- Chamber in which an operator counts the methanol drops fed to a furnace, seen against the light from behind.
- Two glass discs, 44 mm in diameter and 5 mm thick, face each other on a level axis. Each lies between two flat gaskets, 36 × 44 mm, 1.2 mm thick when squeezed.
- A ring with an M48 × 1.5 male thread, 36 mm bore and 7.6 mm length presses each glass home.
- From above: a drip nozzle with a 16 mm shoulder, a G1/4 thread 10 mm long, and a jet 12 mm beyond that.
- From below, in line with it: a stem with a 20 mm shoulder and a G3/8 thread 10 mm long. This stem carries the whole unit.
- Methanol and ammonia gas at up to 4 kPa; no copper alloys.
- 25 a year.

The operator has to see a drop form and fall, so the space between nozzle and stem sets the size. The body is turned from stainless 304 bar, 58 mm in diameter and 54 mm long. Brass would machine more easily, but ammonia attacks it.

A 36 mm bore runs through, as wide as the rings' openings. Both ends are alike: a seat 44.3 mm wide starts 12 mm from the middle. Gasket, glass and gasket take 7.4 mm and the ring 7.6 mm, which ends flush at 27 mm. The seat's ledge is 4 mm wide. Pressure on a glass is only 0.004 × 1521 = 6 N.

The ports are tapped from the sides, G1/4 above and G3/8 below. Each has a flat spot face 27 mm from the centre, because a shoulder can't seat on a round wall. At that depth the whole 20 mm shoulder bears.

The jet then ends 5 mm above the centre and the stem 17 mm below it, so each drop falls 22 mm in full view.

CAD program (build123d, mm):

```python
"""Sight body. The line of sight is z; the stems are screwed into a G3/8 port on +x and a G1/4 port on -x."""

from build123d import *

G14 = 13.157
G38 = 16.662
SIGHT_D = 58
SIGHT_L = 54
SIGHT_BORE = 36
GLASS_D = 44
GLASS_T = 5
GLASS_SEAT = 12
SIGHT_THREAD = 48
GASKET_T = 1.2
SIGHT_PITCH = 1.5
LOWER_STEM, UPPER_STEM = (20, G38), (16, G14)  # outside, thread
STEM_SEAT = 27
STEM_SEAT_ROOM = 2
LOW = (Align.CENTER, Align.CENTER, Align.MIN)
X = Vector(1, 0, 0)


def facing(at, along, x_dir=None):
    """A place whose z points along a direction."""
    return Location(Plane(origin=at, x_dir=x_dir, z_dir=along))


def boss(d, at, along, length, mode=Mode.ADD):
    with Locations(facing(at, along)):
        Cylinder(d / 2, length, align=LOW, mode=mode)


def drill(d, at, along, depth):
    boss(d, at, along, depth, Mode.SUBTRACT)


def turned(*profile):
    """A piece turned about z from (radius, z) points."""
    with BuildPart() as part:
        with BuildSketch(Plane.XZ):
            Polygon(*profile, align=None)
        revolve(axis=Axis.Z)
    return part.part


SIGHT_RING_AT = GLASS_SEAT + GLASS_T + 2 * GASKET_T
SIGHT_PORTS = {1: LOWER_STEM, -1: UPPER_STEM}

r, thread, glass, face, relief = SIGHT_D / 2, SIGHT_THREAD / 2, (GLASS_D + 0.3) / 2, SIGHT_L / 2, SIGHT_RING_AT - 2 * SIGHT_PITCH
half = [(r, face - 1.5), (r - 1.5, face), (thread + 0.2, face), (thread, face - 0.2), (thread, SIGHT_RING_AT), (thread + 0.2, SIGHT_RING_AT), (thread + 0.2, relief),
        (glass, relief), (glass, GLASS_SEAT), (SIGHT_BORE / 2, GLASS_SEAT)]
with BuildPart() as part:
    add(turned(*half, *[(at, -z) for at, z in half[::-1]]))
    for side, (d, thread) in SIGHT_PORTS.items():
        drill(thread, (0, 0, 0), X * side, SIGHT_D)
        drill(d + STEM_SEAT_ROOM, X * side * STEM_SEAT, X * side, SIGHT_D)

result = part.part
```
